Beside a robot track runs a trough for a cable chain 135 mm wide, and this is one side of its middle length, where the chain is anchored. Measured from the trough's centre line and this length's middle, the stands' M8 bolts are at 36 mm and ±1,210 mm, on a level face 35 mm above the floor. Screws into M6 inserts hold the chain's end at 22 mm, 95 and 120 mm from the middle, and a socket bracket at 22 mm, 278 mm from the middle, all toward the same end of the trough. The next lengths begin 1,255 mm from the middle. Swarf must not collect. A fitter may step on the edge with 1,000 N. There is room to 110 mm from the centre line. Both sides are needed: 240 a year.

The wall has to guide the chain, carry part of its floor and span 2,420 mm between stands. A Z-section does all three: a sole under the chain, a wall 165 mm high and a lip turned 15 mm outward. The depth makes it a beam. With 1,000 N at mid-span the moment is 605 N m, and the stress is only about 30 MPa in 3 mm DC01.

The sole stops 10 mm short of the centre line, so two facing walls leave a 20 mm gap for swarf to fall through. The wall's inner face is at 72 mm, 4.5 mm from the chain. That gap takes up the scatter in the chain's real width. Near the middle, the walls' distance is set by the chain's end and the socket bracket, which join them: their 6.6 mm holes leave each M6 screw only 0.3 mm either way. But these screws span only 183 mm, so at the far stand, 1,305 mm beyond them, the play grows to 0.3 + 1,305 × 0.6 / 183 = 4.6 mm, the whole gap. Crosswise slots, 20 × 9 mm, let the wall be set there: with all screws still loose, the two walls are gauged 144 mm apart at both stands, then everything is tightened before the chain is laid.

It is laser-cut and folded, 2,490 mm long. The holes for clinch nuts are repeated on both sides of the middle. Turned end for end, the same piece then makes the opposite wall.

CAD program (FreeCAD, mm):

```python
"""Feed wall."""

import math
import FreeCAD as App
import Part
from FreeCAD import Vector

CLEAR = {4: 4.5, 6: 6.6, 8: 9, 10: 11, 12: 13.5, 16: 17.5, 20: 24}
CLINCH_D = 8.7  # hole for an M6 clinch nut
BED_L = 6000
BED_Y = BED_L / 2
TROUGH_W = 150
TROUGH_H = 165
TROUGH_T = 3
TROUGH_R = 3
TROUGH_LIP = 15
TROUGH_PITCH, TROUGH_L, TROUGH_GAP, TROUGH_SLOT_L = 2000, 1990, 20, 20  # swarf falls through the gap between the walls
FEED_EXTRA = 500  # the middle length is longer, so that the chain's loop stays in the trough
FEED_L, FEED_Y = TROUGH_L + FEED_EXTRA, BED_Y + FEED_EXTRA / 2
TROUGH_SCREW_X, TROUGH_SCREW_Y, TROUGH_HOLE_ZS, TROUGH_HOLE_END = 36, 40, (65, 130), 20
CHAIN_SCREW_X = 22
CHAIN_SCREW_YS = (45, 70)
CHAIN_Y = 3200
PANEL_Y = 2940
PANEL_SCREW = (22, 32)
SIDES = (-1, 1)
FEED_SLOTS = [(TROUGH_SCREW_X, e * ((TROUGH_PITCH + FEED_EXTRA) / 2 - TROUGH_SCREW_Y)) for e in SIDES]
FIXED_END_SCREWS = [(s * CHAIN_SCREW_X, CHAIN_Y - y) for s in SIDES for y in CHAIN_SCREW_YS]
PANEL_SCREWS = [(s * PANEL_SCREW[0], PANEL_Y + PANEL_SCREW[1]) for s in SIDES]
FEED_HOLES = [(abs(x), math.copysign(1, x) * (y - FEED_Y)) for x, y in FIXED_END_SCREWS + PANEL_SCREWS]  # one pattern serves both middle walls
TROUGH_LINE = [(TROUGH_GAP / 2, TROUGH_T / 2), ((TROUGH_W - TROUGH_T) / 2, TROUGH_T / 2), ((TROUGH_W - TROUGH_T) / 2, TROUGH_H - TROUGH_T / 2), (TROUGH_W / 2 + TROUGH_LIP, TROUGH_H - TROUGH_T / 2)]


def folded(line, thickness, radius):
    """The section of a sheet that is folded square along a middle line."""
    points = [Vector(x, 0, z) for x, z in line]
    ways = [(b - a).normalize() for a, b in zip(points, points[1:])]
    lefts = [Vector(), *(Vector(-w.z, 0, w.x) * (thickness / 2) for w in ways), Vector()]
    shifts = [a + b for a, b in zip(lefts, lefts[1:])]
    right_radii, left_radii = [0], [0]
    for a, b in zip(ways, ways[1:]):
        turns_left = a.x * b.z - a.z * b.x > 0
        left_radii.append(radius if turns_left else radius + thickness)
        right_radii.append(radius + thickness if turns_left else radius)
    right_radii.append(0)
    left_radii.append(0)
    corners = [p - s for p, s in zip(points, shifts)] + [p + s for p, s in zip(points, shifts)][::-1]
    radii = right_radii + left_radii[::-1]

    starts, ends, arcs = [], [], []
    for i, (p, r) in enumerate(zip(corners, radii)):
        a = (p - corners[i - 1]).normalize()
        b = (corners[(i + 1) % len(corners)] - p).normalize()
        starts.append(p - a * r)
        ends.append(p + b * r)
        middle = p + (b - a) * (r * (1 - math.sqrt(0.5)))
        arcs.append(Part.Arc(starts[i], middle, ends[i]).toShape() if r else None)
    edges = []
    for i, arc in enumerate(arcs):
        if arc:
            edges.append(arc)
        edges.append(Part.LineSegment(ends[i], starts[(i + 1) % len(starts)]).toShape())
    return Part.Face(Part.Wire(edges))


def slot(x, y, length, width, height):
    r = width / 2
    h = length / 2 - r
    a, b = Vector(x - h, y - r, 0), Vector(x + h, y - r, 0)
    c, d = Vector(x + h, y + r, 0), Vector(x - h, y + r, 0)
    outline = Part.Wire([
        Part.LineSegment(a, b).toShape(),
        Part.Arc(b, Vector(x + h + r, y, 0), c).toShape(),
        Part.LineSegment(c, d).toShape(),
        Part.Arc(d, Vector(x - h - r, y, 0), a).toShape(),
    ])
    return Part.Face(outline).extrude(Vector(0, 0, height))


def z_wall(length, slots):
    section = folded(TROUGH_LINE, TROUGH_T, TROUGH_R)
    wall = section.translated(Vector(0, -length / 2, 0)).extrude(Vector(0, length, 0))
    # crosswise, so that the wall can shift on its stands
    cuts = [slot(x, y, TROUGH_SLOT_L, CLEAR[8], TROUGH_T) for x, y in slots]
    for e in SIDES:
        for z in TROUGH_HOLE_ZS:
            cuts.append(Part.makeCylinder(CLEAR[8] / 2, TROUGH_W, Vector(0, e * (length / 2 - TROUGH_HOLE_END), z), Vector(1, 0, 0)))
    return wall.cut(cuts)


wall = z_wall(FEED_L, FEED_SLOTS)
result = wall.cut([Part.makeCylinder(CLINCH_D / 2, TROUGH_T, Vector(x, y, 0)) for x, y in FEED_HOLES])
Part.show(result)
```
